Inside a drone's battery pack, a 17 g pouch cell lies on a flat floor, and something soft must keep it from rattling under the lid. The cell's top is 23 x 40 mm, and the lid is 2.1 mm above it. With age the cell may swell by up to 0.9 mm, which must not load it hard. A thermistor, 3.6 x 4 mm, is stuck on the same face, centred 17.3 mm behind the cell's middle and 6.3 mm to one side; it must stay free. The pack works at 5 to 35 °C and warms up in use. 100,000 packs are built each year, with one of these in each.

Foam presses lightly over a wide area and yields as the cell grows, which a moulded rib wouldn't do. At 3 mm thick it is squeezed by 0.9 mm, about a third, when the lid goes on. With the cell fully swollen, 1.2 mm of room is left and the foam is squeezed by 60%.

The pad is 13 x 28 mm, stuck at the middle of the cell. It ends 14 mm behind the middle, 1.3 mm short of the thermistor, and leaves the pouch's edges free.

It is cut from self-adhesive sheet on a steel-rule die. The adhesive holds it in place while the lid is fitted. The corners have a 1 mm radius.

CAD program (build123d, mm):

```python
"""Cell pad. Drawn free: the lid squeezes it by a third."""

from build123d import *

VIDEO_W = 17
TAPE_T = 0.5
PADS, PAD_R = {"cell": (13, 28, 3), "video": (VIDEO_W, 24, TAPE_T, 11, 18), "barometer ring": (10, 10, 1.5, 4, 4), "barometer": (10, 10, 2)}, 1


def foam_pad(width, length, thickness, *window):
    with BuildPart() as p:
        with BuildSketch():
            RectangleRounded(width, length, PAD_R)
            if window:
                RectangleRounded(*window, PAD_R, mode=Mode.SUBTRACT)
        extrude(amount=thickness)
    return p.part


result = foam_pad(*PADS["cell"])
```
